A tiny coreless motor drives a servo's gear train through this pinion, at up to 39,500 rpm and 7.1 mN m.

- Shaft: 0.78 mm across, with a flat 0.1 deep over its last 1.2 mm. The flat ends in a step, the datum for heights.
- Mating wheel: 23 teeth, module 0.3, pressure angle 25 degrees, profile shift -0.55, 7.23 over the teeth. Its axis is 4.35 away and its teeth lie from 0.65 to 1.15 above the step.
- Reduction in this mesh: between 3.5 and 4.
- Free space round the pinion: 2.9 across and 1.45 high from the step.
- It runs in grease and reverses constantly.
- 5,000 pieces a year; the finest hob is module 0.3.

With a 23-tooth wheel and a 4.35 centre distance at module 0.3, the pinion gets six teeth, for 3.83 to 1. The tooth load is small, 7.1 / 0.9 = 7.9 N, but the speed is high. So it is 16MnCr5, hobbed and case-hardened.

The bore decides the tooth form. Without profile shift the root circle would be 1.05 and leave 0.125 mm round a 0.8 bore. A shift of +0.55 raises the root to 1.38 and the rim to 0.29. It also balances the wheel's shift, so the centre distance stays standard.

A press fit would strain that hard, thin rim. I broach the bore with a flat instead, which takes the torque from the shaft's flat. Retaining compound in the 0.02 of play only keeps the pinion on. At 1.2 long it uses the whole flat and covers the wheel's face.

CAD program (FreeCAD, mm):

```python
"""Motor pinion."""

import FreeCAD as App
import Part
from FreeCAD import Vector
from math import acos, cos, pi, radians, sin, tan


class Teeth:
    """Involute spur teeth; the addendum is in modules, and the backlash comes off each tooth's thickness."""

    def __init__(self, count, shift, addendum, pressure_angle=25, backlash=0.006):
        self.count = count
        self.shift = shift
        self.addendum = addendum
        self.pressure_angle = pressure_angle
        self.backlash = backlash

    @property
    def pitch_d(self):
        return MODULE * self.count

    @property
    def tip_d(self):
        return self.pitch_d + 2 * MODULE * (self.addendum + self.shift)

    @property
    def root_d(self):
        return self.pitch_d - 2 * MODULE * (1.25 - self.shift)


MODULE = 0.3
MOTOR_TEETH = Teeth(6, 0.55, 0.75)
ROOT_RISE = 0.07  # the tooth roots are rounded over this height
MOTOR_PINION_L = 1.2
MOTOR_PINION_BORE_D, MOTOR_FLAT_DEPTH = 0.8, 0.1


def tooth_outline(teeth):
    """All teeth of a gear, one of them on +x."""
    angle = radians(teeth.pressure_angle)
    base_r, root_r, tip_r = teeth.pitch_d / 2 * cos(angle), teeth.root_d / 2, teeth.tip_d / 2
    thickness = MODULE * (pi / 2 + 2 * teeth.shift * tan(angle)) - teeth.backlash

    def polar(r, turn):
        return Vector(r * cos(turn), r * sin(turn), 0)

    def flank(r, middle, side):
        roll = acos(min(base_r / r, 1))
        turn = middle + side * (thickness / teeth.pitch_d + tan(angle) - angle - tan(roll) + roll)
        return polar(r, turn)

    fillet_r, step = root_r + ROOT_RISE, 2 * pi / teeth.count
    foot_r = max(base_r, fillet_r)
    radii = (foot_r, (foot_r + tip_r) / 2, tip_r)
    curves = []
    for middle in (k * step for k in range(teeth.count)):
        if foot_r > fillet_r:
            curves.append(Part.LineSegment(flank(fillet_r, middle, -1), flank(foot_r, middle, -1)))
        curves.append(Part.Arc(*(flank(r, middle, -1) for r in radii)))
        curves.append(Part.Arc(flank(tip_r, middle, -1), polar(tip_r, middle), flank(tip_r, middle, 1)))
        curves.append(Part.Arc(*(flank(r, middle, 1) for r in reversed(radii))))
        if foot_r > fillet_r:
            curves.append(Part.LineSegment(flank(foot_r, middle, 1), flank(fillet_r, middle, 1)))
        root = polar(root_r, middle + step / 2)
        curves.append(Part.Arc(flank(fillet_r, middle, 1), root, flank(fillet_r, middle + step, -1)))
    return Part.Face(Part.Wire([curve.toShape() for curve in curves]))


def flatted(diameter, length):
    """The end of the motor's shaft, or the bore of its pinion, with the flat on +x."""
    corner = Vector(diameter / 2 - MOTOR_FLAT_DEPTH, -diameter / 2, 0)
    return Part.makeCylinder(diameter / 2, length).cut(Part.makeBox(diameter, diameter, length, corner))


pinion = tooth_outline(MOTOR_TEETH).extrude(Vector(0, 0, MOTOR_PINION_L))
pinion = pinion.cut(flatted(MOTOR_PINION_BORE_D, MOTOR_PINION_L))

result = pinion
Part.show(result)
```
